- Job: loose, see-through cover for a 24-well plate. Lets gas in, keeps dust out and condensate over its own well.
- Datum: centre of the plate's base; X along its length, Z = 0 at the plate's top.
- Plate body: up to 124.5 x 82.3 mm. Both corners at +X cut at 45 degrees, legs 6.5 mm or more; the other two square, R2. Cover it down to Z = -6.5.
- Wells: 15.6 mm bore; X from -50.12 to 46.38, Y from -28.95 to 28.95, every 19.3 mm.
- Room: 127.76 x 85.48 mm in plan.
- Above: the next plate's foot, 125.2 x 82.9 mm inside, 1.3 mm wall, bringing 10 N. Locate it sideways.
- Must seat one way only and lift off freely.
- 121 °C steam, repeatedly; allow 0.6% for shrinkage and scatter. Ethanol, dilute bleach.
- 20 g at most.
- 200,000 a year.

Steam at 121 °C and the view of the wells lead to clarified PP. Injection moulding forms different details on its two faces.

- **Skirt:** 1.0 mm thick, drafted 1 degree. It is 125.37 x 83.07 mm inside at the plate's top, so 0.6% of shrinkage and scatter still leaves it free. Two cut corners with 7 mm legs block a reversed lid.
- **Ribs:** eight, 0.9 mm high, rest on the plate near its corners and leave a vent between them.
- **Rings:** 24, with 18.5 mm bores, hang 0.4 mm from the ceiling. They are there to stop liquid creeping along it, and clear the plate by 0.5 mm.
- **Panel:** 1.4 mm. At 2 mm the 17 g lid would pass 20 g.
- **Top:** the foot stands on a shoulder over the skirt, which keeps the 10 N off the panel's middle. A rim 124.3 x 82.0 mm outside locates it with about 0.45 mm a side.

Everything tapers along one pull, so no slides are needed.

The model, in CadQuery:

```python
"""Lid. Z = 0 is the skirt's edge here; the plate's top, Z = 0 in the brief, lies at Z = SEAT."""

import math
import cadquery as cq

LENGTH, WIDTH = 127.6, 85.3  # at the skirt's edge; within the plate's base
KEY = 7  # leg of the two cut corners: it seats one way only, on a plate with both cut by 6 or more
CORNER_R = 2
SKIRT = 1  # its wall
PANEL = 1.4  # spans the wells, and braces the skirt against a pinch
DRAFT = 1  # skirt, inside and outside
SEAT = 6.5  # SBS lid: the skirt goes this far down over the plate
LEAD_IN, LEAD_ANGLE = 0.5, 30  # at the skirt's mouth
EDGE_R = 0.2
COVE_R = 0.3  # round the ceiling, at skirt and ribs
DETAIL_DRAFT = 5  # rim, ribs and rings
ROOT_R = 0.2  # rim and rings
RIM_INSET = 1.65  # from the skirt's edge
RIM_W = 0.8  # kept this narrow so that it leaves no sink
RIM_H = 0.9
RIM_R = 3  # clears the inside corners of a base with R4.8
RIB_W, RIB_L = 0.8, 4
RIB_REACH = 4.4  # outside of the skirt to the rib's tip
RIB_AT_KEY = 9.5  # from the neighbouring side, just past the cut corner
RIB_AT_CORNER = 5.5  # the two tips stand apart, so that a square corner drains
RIB_H = 0.9
RIB_BLEND = 0.5  # into the skirt
COLUMNS, ROWS = 6, 4
PITCH = 19.3
PLATE_LENGTH, A1_FROM_END = 127.76, 17.5  # A1 lies at the cut corners' end
RING_BORE, RING_W = 18.5, 0.6  # neighbours run into each other
RING_H = 0.4  # ends 0.5 above the plate's top, so that air passes
RING_BLEND = 0.3  # in the notches between neighbours
CEILING = SEAT + RIB_H
TOP = CEILING + PANEL
HEIGHT = TOP + RIM_H
MOUTH = LEAD_IN * math.tan(math.radians(LEAD_ANGLE))  # what the lead-in takes off the skirt's edge
GRID_X = PLATE_LENGTH / 2 - A1_FROM_END - (COLUMNS - 1) * PITCH / 2


def lean(height):
    """How far the drafted skirt moves in over that height."""
    return height * math.tan(math.radians(DRAFT))


def outline(inset=0, radius=None):
    """The lid in plan, that far inside the skirt's edge; its corners follow the skirt's, or have that radius."""
    x, y = LENGTH / 2 - inset, WIDTH / 2 - inset
    leg = KEY - inset * (2 - math.sqrt(2))
    corners = [(-x, -y), (x - leg, -y), (x, leg - y), (x, y - leg), (x - leg, y), (-x, y)]
    plan = cq.Sketch().polygon(corners + corners[:1])
    return plan.vertices().fillet(radius or CORNER_R - inset).reset()


def blend_kinks(face, radius):
    """The face with its sharp corners rounded."""
    ends = [(edge.positionAt(t), edge.tangentAt(t)) for edge in face.Edges() for t in (0, 1)]

    def is_kink(corner):
        ways = [way for at, way in ends if (at - corner.Center()).Length < 1e-3]
        return ways[0].cross(ways[1]).Length > 0.1

    return face.fillet2D(radius, [corner for corner in face.Vertices() if is_kink(corner)])


def drafted(face, height):
    """The face raised from z = 0 to that height, with the detail draft on all its walls."""
    # The draft is a long chamfer; the straight foot below it is cut away
    foot = face.moved(cq.Location(cq.Vector(0, 0, -height)))
    prism = cq.Workplane(obj=cq.Solid.extrudeLinear(foot, cq.Vector(0, 0, 2 * height)))
    top = prism.faces(">Z")
    lengths = [height, height * math.tan(math.radians(DETAIL_DRAFT))]
    # A chamfer's first length lies on the first face of the edge
    first = top.edges().val().ancestors(prism.val(), "Face").Faces()[0]
    if first.isSame(top.val()):
        lengths.reverse()
    below = cq.Workplane(origin=(0, 0, -height)).box(2 * LENGTH, 2 * WIDTH, 2 * height)
    return top.edges().chamfer(*lengths).cut(below)


def walls(part, low, high):
    """The faces of the part that run from one height to the other."""
    return part.faces().filter(
        lambda face: {round(v.Z, 3) for v in face.Vertices()} == {round(low, 3), round(high, 3)}
    )


def air_space():
    """The room between the plate's top and the ceiling; the standoff ribs stand in it."""
    x, y = LENGTH / 2, WIDTH / 2
    rib_middle = RIB_REACH - RIB_L / 2
    corners = [(end, side, at) for end, at in ((1, RIB_AT_KEY), (-1, RIB_AT_CORNER)) for side in (1, -1)]
    plan = (
        outline(SKIRT + lean(SEAT))
        .push([(end * (x - at), side * (y - rib_middle)) for end, side, at in corners])
        .slot(RIB_L - RIB_W, RIB_W, angle=90, mode="s")
        .reset()
        .push([(end * (x - rib_middle), side * (y - at)) for end, side, at in corners])
        .slot(RIB_L - RIB_W, RIB_W, mode="s")
        .reset()
    )
    space = drafted(blend_kinks(plan.faces().val(), RIB_BLEND), RIB_H).translate((0, 0, SEAT))
    return space.edges(">Z").fillet(COVE_R)


wells = [
    (GRID_X + (column - (COLUMNS - 1) / 2) * PITCH, (row - (ROWS - 1) / 2) * PITCH)
    for column in range(COLUMNS)
    for row in range(ROWS)
]

# Drafted body
lid = cq.Workplane().placeSketch(outline()).extrude(TOP, taper=DRAFT)
lid = lid.edges(">Z").fillet(EDGE_R)

# Stacking rim
rim_bore = outline(RIM_INSET + RIM_W, RIM_R - RIM_W).wires().val()
rim = outline(RIM_INSET, RIM_R).face(rim_bore, mode="s").reset()
lid = lid.union(drafted(rim.faces().val(), RIM_H).translate((0, 0, TOP)))
lid = walls(lid, TOP, HEIGHT).edges("<Z").fillet(ROOT_R)
lid = lid.edges(">Z").fillet(EDGE_R)

# Room for the plate, its lead-in, and the ribs above it
lid = lid.cut(cq.Workplane().placeSketch(outline(SKIRT)).extrude(SEAT, taper=DRAFT))
lid = lid.cut(cq.Workplane().placeSketch(outline(SKIRT - MOUTH)).extrude(2 * LEAD_IN, taper=LEAD_ANGLE))
lid = lid.cut(air_space())

# One ring over each well
rings = (
    cq.Sketch()
    .push(wells)
    .circle(RING_BORE / 2 + RING_W)
    .clean()
    .circle(RING_BORE / 2, mode="s")
    .reset()
)
lid = lid.union(
    drafted(blend_kinks(rings.faces().val(), RING_BLEND), RING_H)
    .rotate((0, 0, 0), (1, 0, 0), 180)
    .translate((0, 0, CEILING))
)
lid = walls(lid, CEILING - RING_H, CEILING).edges(">Z").fillet(ROOT_R)

result = lid
```
